Design the left half of a robot finger's middle link, 2,000 a year, for a hand that works in damp rooms. The datum is the link's own axis in the middle plane, with y along the link. There it turns in a 7.2 mm bore, 3.7 mm deep, and a 2.4 mm coil spring lies along the axis. At y = 30.5 the fingertip turns by 90° on a 7 mm trunnion, 3.6 mm high, beside a 3.4 mm tongue. On this side a brake pin locks the tip against 0.16 N m. Its head, toothed every 15°, 5.2 mm across and tapering by 12°, ends 4.8 mm out, and its 1.4 mm stem ends at 8.3. A 1 mm string arrives 6.05 mm out and must press the stem inward. In the middle plane run a 1 mm tendon, 2.9 mm in front of the axis, and a return band as far behind it. The right half brings 1.94 mm pegs, 3 long, at y = 11 and 21, and a hook at 15.5 that catches 2.4 mm past the plane. It also brings a 2.6 mm post for the tendon, 2.1 mm in front of the axis at y = 4.75, whose end stands 1 mm past the plane and needs backing here.

This half has to hold the tip's trunnion, the brake's teeth and the string in line, so I mould them as one piece of PA6. The parting is the middle plane. The toothed seat narrows outward and leaves the core in a straight pull, with 0.24 mm of play on its diameter for the pin.

The link's side is 6.3 mm from the middle plane, too low to cover a string whose groove has its floor at 5.5. Near the brake I raise it to 7.5, and a bridge 0.8 mm thick at y = 27.7 holds the string down. From there the string climbs steeply over the stem, between two horns that reach 9.4 mm.

At its own axis the half has a 7 mm trunnion, 3.6 high, bored to 2.8 for the spring. The far cheek's notch stops the tip at 91°. Two 2 mm sockets and a rib take the right half's pegs and hook.

The model, in FreeCAD:

```python
"""Long second link left."""

import math
import FreeCAD as App
import Part
from FreeCAD import Vector

DRAFT, SLIGHT = 1, 0.6  # degrees, on walls and on ribs, lanes and pins
TONGUE_R, TONGUE_T, SHOULDER, CHEEK_R, FORK = 4.6, 1.7, 4.9, 4.8, 1.85
TRUNNION_D, TRUNNION_TOP, PLAY = 7, 3.6, 0.2
BORE_SHIFT = 0.08  # a cheek's bore lies so much beyond its teeth, and the cords draw the trunnion into line with them
HUB_R, CORD_ARM, CORD_WAY = 2.4, 2.9, 1.3
BAND_WAY = 1.8
BEAK_D, BEAK = 2.6, (2.1, 4.75)  # post for the tendon
STRING_FLOOR, STRING_WAY, KEEPER, KEEPER_TOP, KEEPER_L, NEAR_KEEPER = 5.5, 1.2, 6.7, 7.5, 1.4, 2.8
HORN_TOP = 9.4  # two horns keep the string on the pin
CLUTCH_TIP, CLUTCH_ROOT, CLUTCH_TEETH, CLUTCH_PLAY, CLUTCH_TAPER = 5.2, 4, 24, 0.24, 12  # the play is on diameters
CLUTCH_DISC = 3.5
CLUTCH_FLOOR = 4.8
PIN_D = 1.4
BRAKE_SPRING_D = 2.4
LINK_WALL, SIDE_WALL, PEG_D, PEG_L, PEG_BOSS_D = 1.2, 1.6, 2, 3, 3.8
SNAP_CATCH, SNAP_RIB, LINK_HOOK_W = 2.4, 1.2, 2.8
HALF, BACK, PAD, CORNER = 6.3, 4.8, 7, 2
NEXT_PAD = 5.8
LENGTH, BEND, PEGS, HOOK = 30.5, 90, (11, 21), 15.5
UP = Vector(0, 0, 1)


def sin(angle):
    return math.sin(math.radians(angle))


def cos(angle):
    return math.cos(math.radians(angle))


def tan(angle):
    return math.tan(math.radians(angle))


def polygon(points):
    return Part.makePolygon(points + points[:1])


def prism(corners, start, end):
    face = Part.Face(polygon([Vector(x, y, start) for x, y in corners]))
    return face.extrude(Vector(0, 0, end - start))


def inset(corners, d):
    """The counterclockwise polygon with each side moved inward by d."""
    points = [Vector(x, y, 0) for x, y in corners]
    moved = []
    for a, b, c in zip(points[-1:] + points[:-1], points, points[1:] + points[:1]):
        u, v = (b - a).normalize(), (c - b).normalize()
        m, n = Vector(-u.y, u.x, 0), Vector(-v.y, v.x, 0)
        p = b + (m + n) * (d / (1 + m.dot(n)))
        moved.append((p.x, p.y))
    return moved


def frustum(first, last, start, end):
    """The solid between two polygons with parallel sides, at heights start and end."""
    low = [Vector(x, y, start) for x, y in first]
    high = [Vector(x, y, end) for x, y in last]
    faces = [Part.Face(polygon(low)), Part.Face(polygon(high))]
    for a, b, c, d in zip(low, low[1:] + low[:1], high[1:] + high[:1], high):
        faces.append(Part.Face(polygon([a, b, c, d])))
    return Part.Solid(Part.Shell(faces))


def drafted(corners, start, end, angle=DRAFT):
    """The polygon at height start, narrowing by the draft toward height end."""
    return frustum(corners, inset(corners, abs(end - start) * tan(angle)), start, end)


def span(x0, x1, y0, y1):
    return [(x0, y0), (x1, y0), (x1, y1), (x0, y1)]


def disc(d, place, start, end):
    return Part.makeCylinder(d / 2, end - start, Vector(*place, start))


def socket(d, depth, place):
    """The hole for a peg, up from z = 0, with its lead-in."""
    hole = Part.makeCylinder(d / 2, depth, Vector(*place, 0))
    return hole.fuse(Part.makeCone(d / 2 + 0.15, d / 2, 0.3, Vector(*place, 0)))


def swung(x, y, angle):
    """A point of a link after its joint has bent by angle."""
    return x * cos(angle) + y * sin(angle), y * cos(angle) - x * sin(angle)


def clutch_ring(z, play=0.0):
    """The teeth at height z of the joint. Their flanks lean by 5 degrees, too slightly for a torque to drive the pin out."""
    size = 1 + (play - 2 * (z - CLUTCH_DISC) * tan(CLUTCH_TAPER)) / CLUTCH_TIP
    points = []
    for k, d in enumerate((CLUTCH_TIP, CLUTCH_ROOT) * CLUTCH_TEETH):
        angle = 180 * (k + 1) / CLUTCH_TEETH
        points.append(Vector(size * d / 2 * cos(angle), LENGTH + size * d / 2 * sin(angle), z))
    return polygon(points)


def link_bar(half, back, pad, corner, length):
    lean = half * sin(DRAFT)
    across = [Vector(-back, 0, 0), Vector(pad, 0, 0), Vector(pad - lean, 0, half), Vector(lean - back, 0, half)]
    bar = Part.Face(polygon(across)).extrude(Vector(0, length, 0))
    edges = [e for e in bar.Edges if e.BoundBox.ZMin > half - 0.1 and e.BoundBox.YLength > 1]
    return bar.makeFillet(corner, edges)


def link_outline():
    """Seen from the side: shoulder, cheek, and the notch that the next link bends into. The cheek's corner is still sharp."""
    stop = BEND + 1
    pad, back, clear = PAD + 1, -BACK - 1, NEXT_PAD + 0.1
    notch = [swung(x, y, stop) for x, y in ((clear, pad), (clear, clear), (CHEEK_R, CHEEK_R))]
    return ([(back, SHOULDER), (SHOULDER - 0.2, SHOULDER), (pad, pad + 0.2)]
            + [(x, LENGTH + y) for x, y in notch]
            + [(CHEEK_R * tan(stop / 2), LENGTH + CHEEK_R), (-2.6, LENGTH + CHEEK_R), (back, LENGTH + CHEEK_R + 2.6 + back)])


def cheek_outline(d):
    """The link's outline, inset by d, without the round sector of the cheek."""
    corners = inset(link_outline(), d)
    x, y = swung(0, CHEEK_R - d, BEND + 1)
    corners[6:7] = [(x, LENGTH + y), (0, LENGTH), (0, LENGTH + CHEEK_R - d)]
    return corners


def link_skin():
    """The outside of a half link, with its tongue and the way of the brake string."""
    top = HALF + 1
    narrowing = top * tan(DRAFT)
    centre = Vector(0, LENGTH, 0)
    cheek = Part.makeCone(CHEEK_R, CHEEK_R - narrowing, top, centre, UP, BEND + 1)
    cheek.rotate(centre, UP, -1)
    skin = frustum(cheek_outline(0), cheek_outline(narrowing), 0, top).fuse(cheek).removeSplitter()
    skin = skin.common(link_bar(HALF, BACK, PAD, CORNER, LENGTH + 10))

    a, b = Vector(-TONGUE_R, 0, 0), Vector(TONGUE_R, 0, 0)
    c, d = Vector(TONGUE_R, SHOULDER + 1, 0), Vector(-TONGUE_R, SHOULDER + 1, 0)
    tongue = Part.Wire([Part.Arc(a, Vector(0, -TONGUE_R, 0), b).toShape(),
                        Part.LineSegment(b, c).toShape(),
                        Part.LineSegment(c, d).toShape(),
                        Part.LineSegment(d, a).toShape()])
    skin = skin.fuse(Part.Face(tongue).extrude(Vector(0, 0, TONGUE_T)))

    trunnion = Part.makeCylinder(TRUNNION_D / 2, TRUNNION_TOP)
    trunnion = trunnion.makeChamfer(0.3, [e for e in trunnion.Edges if e.BoundBox.ZMin > TRUNNION_TOP - 0.1])
    skin = skin.fuse(trunnion).removeSplitter()

    way, fan = STRING_WAY / 2, BEND + 15
    skin = skin.fuse(prism(span(-way - 1, way + 1, LENGTH - 6.9, LENGTH - 0.1), STRING_FLOOR, KEEPER_TOP))
    skin = skin.fuse(prism(span(way, way + 1, LENGTH - 2, LENGTH - 0.1), STRING_FLOOR, HORN_TOP))
    skin = skin.fuse(prism(span(-way - 1, -way, LENGTH - 2, LENGTH + 0.8), STRING_FLOOR, HORN_TOP)).removeSplitter()
    apex = (way, LENGTH - 0.1)
    groove = prism([(-way, SHOULDER - 1), (way, SHOULDER - 1), apex, (way + 8 * sin(fan), apex[1] + 8 * cos(fan)),
                    (9, LENGTH + 9), (-way, LENGTH + 9)], STRING_FLOOR, HORN_TOP)
    y = LENGTH - NEAR_KEEPER
    groove = groove.cut(prism(span(-1, 1, y - KEEPER_L / 2, y + KEEPER_L / 2), STRING_FLOOR - 1, HORN_TOP + 1))
    return skin.cut(groove)


# Pockets between the ribs and the pegs' bosses
inner_half = HALF - SIDE_WALL
top = inner_half + 1
room = drafted(inset(link_outline(), LINK_WALL), 0, top, SLIGHT)
ribs = [span(-9, 9, LENGTH - TONGUE_R, LENGTH + 9), span(-9, 9, HOOK - SNAP_RIB, HOOK)]
ribs += [span(-9, 9, y - 0.5, y + 0.5) for y in PEGS]
for rib in ribs:
    room = room.cut(drafted(rib, 0, top, -SLIGHT))
for d, place in [(PEG_BOSS_D, (0, y)) for y in PEGS] + [(BEAK_D + 1.4, BEAK)]:
    room = room.cut(Part.makeCone(d / 2, d / 2 + top * tan(SLIGHT), top, Vector(*place, 0)))
room = room.common(link_bar(inner_half, BACK - LINK_WALL, PAD - LINK_WALL, CORNER - LINK_WALL, LENGTH + 10))

# The tendon passes between hub and beak, the return band behind the hub.
depth = CORD_WAY / 2
cord_ways = prism(span(-6, 7, -6, SHOULDER), 0, depth)
cord_ways = cord_ways.fuse(prism(span(CORD_ARM - CORD_WAY / 2, CORD_ARM + CORD_WAY / 2, 0, LENGTH), 0, depth))
cord_ways = cord_ways.fuse(disc(BEAK_D + 2 * CORD_WAY, BEAK, 0, depth))
for y in PEGS:  # it slides on the pegs' round bosses
    cord_ways = cord_ways.fuse(prism(span(0, CORD_ARM, y - 0.5, y + 0.5), 0, depth).cut(disc(PEG_BOSS_D, (0, y), 0, depth)))
cord_ways = cord_ways.cut(disc(2 * HUB_R, (0, 0), 0, depth)).removeSplitter()

half = link_skin().cut(room)
half = half.cut(cord_ways)
half = half.cut(prism(span(-CORD_ARM - CORD_WAY / 2, CORD_WAY / 2 - CORD_ARM, SHOULDER - 0.1, LENGTH), 0, BAND_WAY / 2))
half = half.cut(disc(BRAKE_SPRING_D + 0.4, (0, 0), 0, TRUNNION_TOP))

way = STRING_WAY / 2
y = LENGTH - NEAR_KEEPER
half = half.cut(prism(span(-way, way, y - KEEPER_L / 2, y + KEEPER_L / 2), TRUNNION_TOP, KEEPER))
half = half.cut(prism(span(-9, 9, LENGTH - SHOULDER, LENGTH + 9), 0, FORK))
half = half.cut(disc(TRUNNION_D + PLAY, (0, LENGTH + BORE_SHIFT), 0, TRUNNION_TOP + 0.1))
cheek_seat = Part.makeLoft([clutch_ring(z, CLUTCH_PLAY) for z in (TRUNNION_TOP + 0.1, CLUTCH_FLOOR)], True, True)
half = half.cut(cheek_seat)
half = half.cut(disc(PIN_D + PLAY, (0, LENGTH), 0, HORN_TOP))

# The post is whole on the right half, so that no seam lies under the tendon; the left half backs the beak's end.
half = half.cut(disc(BEAK_D + 0.08, BEAK, 0, CORD_WAY / 2 + 0.42))
for y in PEGS:
    half = half.cut(socket(PEG_D, PEG_L + 0.4, (0, y)))

# Where the mould reaches through the wall to the barb's rib; a pin in it frees the hook
window = span(-LINK_HOOK_W / 2 - 0.3, LINK_HOOK_W / 2 + 0.3, HOOK - SNAP_RIB - 0.2, HOOK + 0.2)
half = half.cut(drafted(window, HALF + 0.1, SNAP_CATCH - 0.05, SLIGHT))

result = half.removeSplitter().mirror(Vector(0, 0, 0), UP)
Part.show(result)
```
